At the top of a toy robot's antenna sits a round button that a child pushes in by hand, without tools, and can take out again by reaching behind. It fits a 13.8 mm hole, with 0.1 mm chamfers, in a plate 3.3 mm thick whose end is rounded to 11.8 mm about the hole; the button may stand up to 10 mm in front of the plate, and the space behind is open. It must stay in under a 67 N pull, 100,000 are made a year, and the plate's thickness varies a little from shot to shot.

A snap fit needs no tool. Two barbed fingers, 5.4 mm wide, spring in as the button is pushed home. Each barb then catches 0.55 mm behind the plate with a square back. A 67 N pull bears on 2 × 5.4 × 0.45 mm, about 14 MPa, which ABS carries. The barbs stand out at the back, where they can be pinched to release the button.

The fingers have to be long to spring. The button's shoulder therefore holds its head 5.2 mm off the plate, and the fingers start up there, about 11 mm from their tips instead of 6. Two stiff shells between them carry the side loads. The barbs sit 0.25 mm further back than the plate is thick, so that they click out behind a thick plate too.

The head is 23.2 mm across, just inside the plate's rounded end, and slightly domed. Two slides in the injection mould form the barbs.

CAD program (CadQuery, mm):

```python
"""Antenna button."""

from math import radians, tan
import cadquery as cq

DRAFT = 0.6
LEAD_IN = 0.4  # chamfer of tips and mouths
NOTCH_R = 0.5  # inside corners
STRIP_T = 3.3
GEAR_T = 7
GEAR_RECESS_DEEP = 2.2
GEAR_END_PLAY = 0.4
BUTTON_D, BUTTON_H, BUTTON_DOME = 23.2, 2, 1.4
PIN_EDGE_R = 0.9
PIN_JOURNAL_D = 15.8
PIN_JOURNAL_L = GEAR_T - GEAR_RECESS_DEEP + GEAR_END_PLAY
PIN_NECK_D, PIN_BORE_D = 13.5, 11.2
BARB_D, BARB_L, BARB_LAND = 14.9, 2.6, 0.5  # the barbs' backs are square: the button goes in with 10 N, and comes out when they are pinched
BARB_PLAY = 0.25  # between a barb and the plate, so that it springs out behind a thick one too
FINGER_W, FINGER_GAP = 5.4, 1.3


def lean(length, angle=DRAFT):
    return length * tan(radians(angle))


head_d = BUTTON_D
head_h = BUTTON_H
dome = BUTTON_DOME

top, end, catch = PIN_JOURNAL_L, -STRIP_T - BARB_L, -STRIP_T - BARB_PLAY
journal, neck, bore, barb, r = PIN_JOURNAL_D / 2, PIN_NECK_D / 2, PIN_BORE_D / 2, BARB_D / 2, head_d / 2
root, ceiling = top + 0.1, top + dome / 2 + NOTCH_R
inside = [(bore, root), (bore + lean(top - end), end)]

gap = (
    cq.Workplane("YX", origin=(0, 0, root))
    .rect(FINGER_W + 2 * FINGER_GAP, 2 * PIN_JOURNAL_D)
    .extrude(root + 1 - end, taper=-DRAFT)
)
pin = (
    cq.Workplane("XZ")
    .polyline([*inside, (neck - LEAD_IN, end), (neck - lean(-end), end + LEAD_IN), (neck, 0), (journal - lean(top), 0), (journal, root)])
    .close()
    .revolve(360, (0, 0, 0), (0, 1, 0))
    .cut(gap)
)

finger_outline = (
    cq.Sketch()
    .polygon([*inside, (neck - 0.1, end), (barb, catch - BARB_LAND), (barb, catch), (neck, catch), (neck, top - 2 * NOTCH_R), (neck + NOTCH_R, root), inside[0]])
    .vertices(cq.selectors.NearestToPointSelector((neck, top - 2 * NOTCH_R, 0)))
    .fillet(2)
)
finger_width = (
    cq.Workplane("YX", origin=(0, 0, root))
    .rect(FINGER_W, 2 * PIN_JOURNAL_D)
    .extrude(root + 1 - end, taper=DRAFT)
)
fingers = (
    cq.Workplane("XZ")
    .placeSketch(finger_outline)
    .revolve(360, (0, 0, 0), (0, 1, 0))
    .intersect(finger_width)
)

head = (
    cq.Workplane("XZ")
    .polyline([(0, top + head_h + dome), (0, ceiling), (bore - 2, ceiling), (bore - 0.2, top), (neck - 0.3, top), (r, top + lean(r - neck, 1)), (r, top + head_h)])
    .radiusArc((0, top + head_h + dome), -(r * r + dome * dome) / (2 * dome))
    .close()
    .revolve(360, (0, 0, 0), (0, 1, 0))
    .edges("%CIRCLE")
    .filter(lambda e: abs(e.radius() - r) < 1e-4)
    .fillet(PIN_EDGE_R)
)

result = pin.union(fingers).union(head)
```
